- Floor of a 70 kg indoor patrol robot, 100 a year. Datum: plate centre, x right as seen from the front, y rear, mm.
- Bumper rails surround it: inner faces x ±250, y ±251, corners cut from (250,119) to (174,251), bends 41 in inside radius.
- M8 posts: (±150,−135), (±118,45), (±150,146).
- M6: mast foot (±60,45), (±60,135); castors ±20,±19 about (±148,206), (±148,−195); arm pivots ±22,±8 about (±150,−108).
- Passing through: wheels 170 × 45 at x ±200; arms 28 × 54 at (±150,0), motor leads inboard; springs Ø28 at (±150,75), their bridges' M5 32 before and behind. As the arms swing, the wheels shift up to 5 along y and the arms up to 8; the arms' Ø20 rubber stops are glued to both faces at (±150,−52).
- Spanner access: Ø30 at (0,90); Ø11 at (24,139.5), (−24,40.5).
- Lift motor (0,195): Ø36 pulley, M5 at ±41,±16, sliding ±5.
- M4: (±120,−83), (±120,−63), (±37,152), (±234,±40), (±60,±235), (±65,221), (±88.5,±228.4), (±82.8,±220.2).
- Ø10 grommets: (212,−110), (−212,110), (±116,±143).
- Worst load: 690 N on two castors, whose wheels stand 20 off their swivel axes.

Many small screws must hold in this plate without nuts, so I use 4 mm S235: it gives an M4 thread more than five turns. With the robot on two castors, each takes 345 N, up to 80 mm from the nearest post. Over a strip about 71 mm wide beside the post hole that is 345 × 80/189 = 146 N/mm², under two thirds of yield.

Laser cutting makes every opening in one pass, and the threads are tapped in a jig. The outline stays 0.5 mm inside the rails, so the plate's edge backs them in a hard bump. Each wheel, its arm and the motor lead share one stepped opening, with 4 to 5 mm beside the tyre and 8 mm at its ends. That leaves a 23 mm strip outside the wheel. The lift motor gets slots 10 mm between centres. Two large windows save weight where nothing is bolted. The edges are broken on a router from both sides, and the plate is powder-coated.

The model, in FreeCAD:

```python
"""Base plate."""

import math
import FreeCAD as App
import Part
from FreeCAD import Vector

UP, BACK = Vector(0, 0, 1), Vector(0, 1, 0)
SIDES = (1, -1)
CLEAR = {2: 2.4, 3: 3.4, 4: 4.5, 5: 5.5, 6: 6.6, 8: 9}  # ISO 273 medium
WALL = 3
HALF_L = 240
RAIL_X, RAIL_Y, RAIL_SIDE, RAIL_CUT, RAIL_R = 254, 255, 120, 30, 45
RAIL_T = 4
BASE_T = 4
POST, POST_XY = 30, [(150, -135), (118, 45), (150, 146)]
BRACKET_HOLE = 16
BATTERY = (210, 150, 190)
STRAP_SCREW = (120, 10)
PAD_GAP = 2
BAR_Y = POST_XY[0][1] - POST / 2
BATTERY_Y = BAR_Y + PAD_GAP + BATTERY[1] / 2
CASTOR_X = 148
CASTOR_Y = (206, -195)
CASTOR_HOLES = (20, 19)
DROP_XY = (96, 239)
DROP_TOE = 35
DROP_SCREWS = (-13, -23)
DROP_LEAD = (116, 143)
WHEEL_D = 170
WHEEL_W = 45
TRACK = 400
ARM_X = 150
ARM_W = 28
PIVOT_Y = -108
BLOCK_SCREW = (22, 8)
CLAMP_HALF = 27
SPRING_Y = 75
SPRING_D = 28
BRIDGE_SCREW = 32
MAST_Y = 90
FOOT_SCREW = (60, 45)
SOCKET_ROOM = (32, 6)
SHEAVE_R = 24
ROPE_Y = 49.5
ROPE_NUT_ROOM = (11, 8)
BELT_SPAN = 105
BELT_SLACK = 5
GUARD_EAR = (37, 62)
MOTOR_PLATE_SCREW = (41, 16)


def pair(x, y):
    return [Vector(s * x, y, 0) for s in SIDES]


def four(x, y, cx=0, cy=0):
    return [Vector(cx + s * x, cy + t * y, 0) for t in SIDES for s in SIDES]


def mirrored(half):
    """A whole outline from its +x half."""
    return half + [(-x, y) for x, y in half[::-1]]


# each bracket as its place and the way it faces
RAIL_BRACKETS = [(Vector(*p), Vector(*out)) for t in (-1, 1) for s in SIDES
                 for p, out in (((s * (RAIL_X - RAIL_T), t * 40, 0), (s, 0, 0)), ((s * 60, t * (RAIL_Y - RAIL_T), 0), (0, t, 0)))]
BASE_BRACKETS = [(p, BACK) for p in pair(65, HALF_L - WALL)]
CASTORS = [p for y in CASTOR_Y for p in pair(CASTOR_X, y)]
CASTOR_SCREWS = [p for c in CASTORS for p in four(*CASTOR_HOLES, c.x, c.y)]
POSTS = [p for x, y in POST_XY for p in pair(x, y)]
PIVOTS = pair(ARM_X, PIVOT_Y)
BLOCK_SCREWS = [p for c in PIVOTS for p in four(*BLOCK_SCREW, c.x, c.y)]
SPRINGS = pair(ARM_X, SPRING_Y)
BRIDGE_SCREWS = [Vector(p.x, p.y + s * BRIDGE_SCREW, 0) for p in SPRINGS for s in SIDES]
DROP_SENSORS = [App.Placement(p, App.Rotation(UP, (90 - math.copysign(90, p.y)) - math.copysign(DROP_TOE, p.x * p.y))) for p in four(*DROP_XY)]
DROP_SENSOR_SCREWS = [at.multVec(Vector(0, y, 0)) for at in DROP_SENSORS for y in DROP_SCREWS]
FIXED_ROPE_ENDS = [Vector(s * SHEAVE_R, s * ROPE_Y, 0) for s in SIDES]
FLOOR_LEADS = [Vector(s * 212, -s * 110, 0) for s in SIDES] + four(*DROP_LEAD)  # of the bumper, and of the drop sensors


def foot_screws(brackets):
    return [p - out * BRACKET_HOLE for p, out in brackets]


def holes(points, d):
    return [Part.makeCylinder(d / 2, BASE_T, p) for p in points]


def outline(points, r):
    """A face with its corners rounded to r."""
    points = [Vector(x, y, 0) for x, y in points]
    arcs = []
    for before, p, after in zip(points[-1:] + points[:-1], points, points[1:] + points[:1]):
        u, v = (before - p).normalize(), (after - p).normalize()
        half = u.getAngle(v) / 2
        reach = r / math.tan(half)
        middle = p + (u + v).normalize() * (r / math.sin(half) - r)
        arcs.append((p + u * reach, middle, p + v * reach))
    edges = []
    for arc, following in zip(arcs, arcs[1:] + arcs[:1]):
        edges.append(Part.Arc(*arc).toShape())
        edges.append(Part.LineSegment(arc[2], following[0]).toShape())
    return Part.Face(Part.Wire(edges))


def rounded(w, h, r, y):
    return outline([(-w / 2, y - h / 2), (w / 2, y - h / 2), (w / 2, y + h / 2), (-w / 2, y + h / 2)], r)


def slot(center, length, width):
    """A slot along y, its length between the centres of its ends."""
    r, l = width / 2, length / 2
    a, b, c, d = (center + Vector(x, y, 0) for x, y in ((r, -l), (r, l), (-r, l), (-r, -l)))
    return Part.Face(Part.Wire([
        Part.LineSegment(a, b).toShape(),
        Part.Arc(b, center + Vector(0, l + r, 0), c).toShape(),
        Part.LineSegment(c, d).toShape(),
        Part.Arc(d, center - Vector(0, l + r, 0), a).toShape(),
    ]))


RAIL_END = RAIL_X - (RAIL_Y - RAIL_SIDE) * math.tan(math.radians(RAIL_CUT))


def make_base_plate():
    up = UP * BASE_T
    rail = outline(mirrored([(RAIL_END, -RAIL_Y), (RAIL_X, -RAIL_SIDE), (RAIL_X, RAIL_SIDE), (RAIL_END, RAIL_Y)]), RAIL_R)
    plate = rail.makeOffset2D(-RAIL_T - 0.5).extrude(up)
    for s in SIDES:  # motor lead, axle clamp and wheel
        inner, middle, outer, reach = ARM_X - ARM_W / 2 - 5, TRACK / 2 - WHEEL_W / 2 - 5, TRACK / 2 + WHEEL_W / 2 + 4, WHEEL_D / 2 + 8
        half = [(inner - 24, 12), (inner, 12), (inner, CLAMP_HALF + 9), (middle, CLAMP_HALF + 9), (middle, reach), (outer, reach)]
        plate = plate.cut(outline([(s * x, y) for x, y in half + [(x, -y) for x, y in half[::-1]]], 4).extrude(up))
    for w, d, y in ((BATTERY[0] - 50, BATTERY[1] - 40, BATTERY_Y), (120, 48, -190)):  # lightening
        plate = plate.cut(rounded(w, d, 15, y).extrude(up))
    for tools in (
        holes(POSTS, CLEAR[8]),
        holes(BLOCK_SCREWS + CASTOR_SCREWS + four(*FOOT_SCREW, 0, MAST_Y), CLEAR[6]),
        holes(SPRINGS, SPRING_D + 6),
        holes(BRIDGE_SCREWS, 5),
        holes(four(*STRAP_SCREW, 0, BATTERY_Y) + pair(GUARD_EAR[0], MAST_Y + GUARD_EAR[1]), 4),
        holes(foot_screws(RAIL_BRACKETS + BASE_BRACKETS) + DROP_SENSOR_SCREWS, 4),
        holes(FLOOR_LEADS, 10),
        holes([Vector(0, MAST_Y, 0)], SOCKET_ROOM[0]),  # a socket reaches the ball screw's locknut
        holes([p + BACK * MAST_Y for p in FIXED_ROPE_ENDS], ROPE_NUT_ROOM[0] + 1),  # and the nuts that even up the ropes
    ):
        plate = plate.cut(tools)
    # the lift motor slides here to tension its belt
    motor_y = MAST_Y + BELT_SPAN
    slots = [slot(Vector(0, motor_y, 0), 2 * BELT_SLACK, 38)]
    slots += [slot(p, 2 * BELT_SLACK, CLEAR[5]) for p in four(*MOTOR_PLATE_SCREW, 0, motor_y)]
    plate = plate.cut([face.extrude(up) for face in slots])
    return plate.removeSplitter()


result = make_base_plate()
Part.show(result)
```
